- A frame to finish and guard the edge of a camera window on the front of a robot's mast.
- The window is a dark plastic block standing on the mast's flat face. At the face it measures 54 wide x 42 high with R6 corners; it stands 12 mm proud and narrows by 2 degrees a side.
- The camera looks straight out through the window's front, and the frame must not cut into its view.
- The mast's flat is 108 mm wide. The load deck's cover lies 45 mm below the window's centre, and the robot's bumper ends 19.5 mm in front of the mast's face.
- No screws may show, and the mast's wall is only 2.5 mm thick.
- Indoors, occasional knocks; 500 a year.

This is a small visible part with a shaped edge, so I mould it in PC-ABS, which stands knocks.

It is a hollow frame, 84 x 66 mm at the mast and 11 mm high. The window stands 1 mm further out, so the frame cannot shade the camera. Below, it ends 12 mm above the deck cover.

Walls and front are all 2.5 mm, which avoids sink marks. The sides lean 3 degrees to leave the tool, and the front edge is rounded by 4 mm. The opening is 54 x 42 at the front and narrows slightly inward, leaving about 0.2 mm round the tapered window at its tightest.

The part releases from a plain two-plate tool, parted at the rim, with the opening formed by the cavity. It is bonded to the mast by that rim, about 690 mm² of contact, so no screw shows or enters the thin wall.

The part in FreeCAD (millimetres):

```python
"""Camera pod bezel. It lies on its rim: z = 0 is the mast's face and z points forward out of it, x runs across the robot and y up, from the window's centre."""

import math

import FreeCAD as App
import Part
from FreeCAD import Vector

POD = (54, 42)
POD_WALL = 2.5
POD_BEZEL, POD_BEZEL_PROUD, POD_BEZEL_DRAFT = (84, 66), 11, 3  # the raised white frame round the dark window


def rounded_rectangle(length, width, radius, z):
    x, y = length / 2 - radius, width / 2 - radius
    centres = [(x, y), (-x, y), (-x, -y), (x, -y)]
    arcs = [
        Part.makeCircle(radius, Vector(cx, cy, z), Vector(0, 0, 1), 90 * i, 90 * (i + 1))
        for i, (cx, cy) in enumerate(centres)
    ]
    edges = []
    for i, arc in enumerate(arcs):
        before = arcs[i - 1]
        edges.append(Part.makeLine(before.valueAt(before.LastParameter), arc.valueAt(arc.FirstParameter)))
        edges.append(arc)
    return Part.Wire(edges)


def drafted(length, width, radius, z0, z1, draft, edge=0):
    """A rounded block that narrows by its draft from z0 to z1, where its edge may be rounded."""
    inset = abs(z1 - z0) * math.tan(math.radians(draft))
    outline = rounded_rectangle(length, width, radius, z0)
    end = rounded_rectangle(length - 2 * inset, width - 2 * inset, radius - inset, z1)
    block = Part.makeLoft([outline, end], True, True)
    if edge:
        block = block.makeFillet(edge, [e for e in block.Edges if abs(e.CenterOfMass.z - z1) < 1e-4])
    return block


def pod_bezel_body(wall):
    return drafted(POD_BEZEL[0] - 2 * wall, POD_BEZEL[1] - 2 * wall, 9 - wall, 0, POD_BEZEL_PROUD - wall, POD_BEZEL_DRAFT, edge=4 - wall)


def pod_opening():
    return drafted(*POD, 6, POD_BEZEL_PROUD, POD_BEZEL_PROUD - POD_WALL, 2)


bezel = pod_bezel_body(0).cut(pod_bezel_body(POD_WALL)).cut(pod_opening())

result = bezel.removeSplitter()
Part.show(result)
```
